In a rover's wheel hub, this part carries the outer ring of a strain-wave gear and passes up to 70 N m from it to the wheel. Measured outward from the hub's 140 mm flange face: the hub's 103.99 mm spigot ends at 7 mm; the gear ring (85 mm outside, 64 mm bore, six M4 clearance holes on a 75 mm circle) lies from 5 to 12 mm; and a cover with a 65.9 mm spigot and an 87.6 mm rim seats at 18 mm, with twelve M4 screws on the same circle, 15° to either side of each of the ring's. The wheel's disc has a 112 mm bore and six M6 screws on a 128 mm circle that reach into the hub, the hub's flange has two M4 threads opposite each other on that circle, each midway between two of the M6 screws, the gear's 62.2 mm wave generator must go in last from outside, and eight parts a year are needed.

The gear only runs evenly if its ring is true to the hub. So I turn both seats in one chucking: 104 mm for the hub's spigot and 85.01 mm for the ring, held to grade 6.

The material is 6061 aluminium. A 6 mm web backs the ring, with eighteen M4 threads on the 75 mm circle: six for the ring and twelve for the cover. At 70 N m each of the ring's screws sees about 310 N. The web's 66 mm mouth lets the wave generator in and takes the cover's spigot. An 88 mm recess outside it holds the cover's rim.

A 4 mm flange, 140 mm across, lies between hub and wheel disc, with six 6.6 mm holes for the wheel's screws. Two countersunk screws hold the part to the hub when the wheel is off. The 111.96 mm outside centres the disc.

The model, in CadQuery:

```python
"""Hub cap. It carries the circular spline, which drives the wheel; that seat and the hub's are bored together. z runs outward, and the hub's flange face lies at z = 60."""

import cadquery as cq

CLEAR = {3: 3.4, 4: 4.5, 5: 5.5, 6: 6.6, 8: 9, 10: 11}
SLIP = 0.04
CLOSE = 0.01  # added to the bore that centres the gear's ring
HUB_D = 104
HUB_FLANGE = (52, 60)
HUB_FLANGE_D = 140
HUB_END = 67
SPLINE_D = 85
SPLINE_PCD = 75
FLEX_Z = 55
FLEX_L = 17
CAP_D, CAP_FLANGE_T, CAP_WALL, CAP_END, CAP_DISH, CAP_MOUTH = 112, 4, 6, 84, 88, 66  # the wave generator passes the mouth
COVER_SCREWS = 12
WHEEL_PCD = 128


def turned(*points):
    """Half section of a round piece: (diameter, z), or (diameter, z, chamfer)."""
    spots, outline = [cq.Vector(p[0] / 2, p[1]) for p in points], []
    for k, (spot, point) in enumerate(zip(spots, points)):
        beside = spots[k - 1], spots[(k + 1) % len(spots)]
        outline += [spot + (other - spot).normalized() * point[2] for other in beside] if len(point) > 2 else [spot]
    return cq.Workplane("XZ").polyline(outline).close()


FLEX_END = FLEX_Z + FLEX_L
COVER_Z = FLEX_END + CAP_WALL
CAP_SEAT = HUB_FLANGE[1] + CAP_FLANGE_T


def lift(z):
    return cq.Workplane("XY", origin=(0, 0, z))


boss, register, room = CAP_D - SLIP, SPLINE_D + CLOSE, HUB_END + 1
result = (
    turned((HUB_D, HUB_FLANGE[1], 0.8), (HUB_FLANGE_D, HUB_FLANGE[1], 0.3), (HUB_FLANGE_D, CAP_SEAT, 0.3), (boss, CAP_SEAT), (boss, CAP_END, 2), (CAP_DISH, CAP_END, 1),
           (CAP_DISH, COVER_Z), (CAP_MOUTH, COVER_Z, 0.8), (CAP_MOUTH, FLEX_END), (register, FLEX_END), (register, room, 0.5), (HUB_D, room))
    .revolve(360, (0, 0, 0), (0, 1, 0))
    .copyWorkplane(lift(COVER_Z))
    .polarArray(SPLINE_PCD / 2, 0, 360, 6)
    .hole(4, CAP_WALL)
    .copyWorkplane(lift(COVER_Z))
    .polarArray(SPLINE_PCD / 2, 180 / COVER_SCREWS, 360, COVER_SCREWS)
    .hole(4, CAP_WALL)
    .copyWorkplane(lift(CAP_SEAT))
    .polarArray(WHEEL_PCD / 2, 0, 360, 6)
    .hole(CLEAR[6], CAP_FLANGE_T)
    .copyWorkplane(lift(CAP_SEAT))
    .polarArray(WHEEL_PCD / 2, 30, 360, 2)
    .cskHole(CLEAR[4], 9.2, 90, CAP_FLANGE_T)
)
```
